- Covers a shaking hopper of small metal contacts; it is taken off by hand, without tools, for refilling.
- Hopper: 290 mm long, 190 mm wide outside, walls 72 mm high, of 1.5 mm stainless sheet. One end is open as the outlet.
- Datum: middle of the hopper's underside, x toward its closed end.
- M4 threads, flush in both side walls, at x -124 and 64 mm up.
- The hopper shakes ±1 mm at 50 Hz, mostly along x.
- Room: a guard stands 100 mm beyond the closed end.
- The lid must not scratch or shed anything into the contacts.
- One per machine, so 20 a year.

The shaking sets the load. At 50 Hz and 1 mm the acceleration is (2π × 50)² × 0.001 = 99 m/s², about ten times gravity. The lid weighs about 0.86 kg, so each of its two thumb screws takes some 43 N.

It is laser cut from 1.5 mm 304, like the hopper, which needs no paint that could flake, and then deburred. Two long edges are folded down to 15 mm. They stiffen the sheet and carry the 4.5 mm screw holes.

Inside, the lid is 190.6 mm wide: 0.3 mm clear on each side. So its bends, not its flat, sit on the hopper's rims and centre it. At 330 mm it is longer than the hopper. It ends flush with the outlet and stands 40 mm past the closed end, as a grip.

The far end has no screw. Whether it rattles must be tested.

The part in build123d (millimetres):

```python
"""Hopper lid, drawn upside down: its top face lies on z = 0 and its folded edges point up.

The origin is the middle of that face; on the hopper it lies at x 20, 74.1 mm above the hopper's underside.
"""

import math
from collections import namedtuple
from build123d import *

CUT = Mode.SUBTRACT
STAND_UP = Rot(90, 0, 0)  # turns a flat piece upright, its face toward -y


def at(x=0, y=0, z=0, turn=0):
    return Location((x, y, z), (0, 0, turn))


CLEAR = {2.5: 2.9, 3: 3.4, 4: 4.5, 5: 5.5, 6: 6.6, 8: 9}
SKIN = 1.5
HOPPER = dict(length=290, width=190, depth=72, t=SKIN, sides="NSE")
LID = dict(length=330, width=193.6, depth=15, t=SKIN, sides="NS")
LID_SHIFT, LID_TOP, LID_SCREW = 20, HOPPER["depth"] + SKIN + 0.6, (-124, HOPPER["depth"] - 8)  # its bends rest on the hopper's rim


def span(size):
    return size if isinstance(size, tuple) else (-size / 2, size / 2)


def block(x, y, z, r=0, mode=Mode.ADD, plane=Plane.XY, taper=0):
    """A block over three spans (one number: centred), its upright edges rounded by r."""
    (x0, x1), (y0, y1), (z0, z1) = (sorted(span(s)) for s in (x, y, z))
    with BuildSketch(plane.offset(z0)) as plan:
        with Locations(((x0 + x1) / 2, (y0 + y1) / 2)):
            RectangleRounded(x1 - x0, y1 - y0, r) if r else Rectangle(x1 - x0, y1 - y0)
    extrude(plan.sketch, z1 - z0, taper=taper, mode=mode)


def rod(d, z, points=((0, 0),), mode=Mode.ADD, plane=Plane.XY):
    z0, z1 = sorted(span(z))
    with BuildSketch(plane.offset(z0)) as plan:
        with Locations(*points):
            Circle(d / 2)
    extrude(plan.sketch, z1 - z0, mode=mode)


def hole(d, z, points=((0, 0),), plane=Plane.XY):
    rod(d, z, points, CUT, plane)


def prism(points, z, r=0, mode=Mode.ADD, plane=Plane.XY):
    z0, z1 = sorted(span(z))
    with BuildSketch(plane.offset(z0)) as plan:
        Polygon(*points, align=None)
        if r:
            fillet(plan.vertices(), r)
    extrude(plan.sketch, z1 - z0, dir=plane.z_dir, mode=mode)


ACROSS = Plane.XZ  # sketches in x and z; its own z runs along -y
SIDES = {"E": 0, "N": 90, "W": 180, "S": 270}
Fold = namedtuple("Fold", "x y leg flare mouth")


def fold_sizes(length, width, depth, t, sides="NSEW", angle=90):
    """The flat floor, the straight leg, its widening and the reach of the rim of a folded tray; bends have a radius of t."""
    a = math.radians(angle)
    back = 2 * t * math.tan(a / 2)
    x = (-length / 2 + back * ("W" in sides), length / 2 - back * ("E" in sides))
    y = (-width / 2 + back * ("S" in sides), width / 2 - back * ("N" in sides))
    leg = (depth - 2 * t * (1 - math.cos(a)) - t * math.cos(a)) / math.sin(a)
    return Fold(x, y, leg, round(leg * math.cos(a), 6), t * math.sin(a) + leg * math.cos(a))


def fold_edges(fold, sides):
    """For each flange: its turn, its distance from the middle, and its two ends."""
    x, y = fold.x, fold.y
    edges = {"E": (x[1], y), "N": (y[1], (-x[1], -x[0])), "W": (-x[0], (-y[1], -y[0])), "S": (-y[0], x)}
    return [(SIDES[side], *edges[side]) for side in sides]


def tray(length, width, depth, t, sides="NSEW", angle=90):
    fold = fold_sizes(length, width, depth, t, sides, angle)
    block(fold.x, fold.y, (0, t))
    for turn, out, (a, b) in fold_edges(fold, sides):
        root = at(turn=turn) * Pos(out, 0, 2 * t)
        with BuildSketch(Plane(root * Pos(0, 0, -2 * t) * Rot(0, 0, 90) * STAND_UP)) as section:
            with Locations(((a + b) / 2, t / 2)):
                Rectangle(b - a, t)
        revolve(section.sketch, Axis(root.position, -root.y_axis.direction), angle)
        prism([(0, a), (fold.leg, a - fold.flare), (fold.leg, b + fold.flare), (0, b)], (-2 * t, -t), plane=Plane(root * Rot(0, -angle, 0)))


with BuildPart() as lid:
    tray(**LID)
    hole(CLEAR[4], LID["width"], [(LID_SCREW[0] - LID_SHIFT, LID_TOP - LID_SCREW[1])], ACROSS)

result = lid.part
```
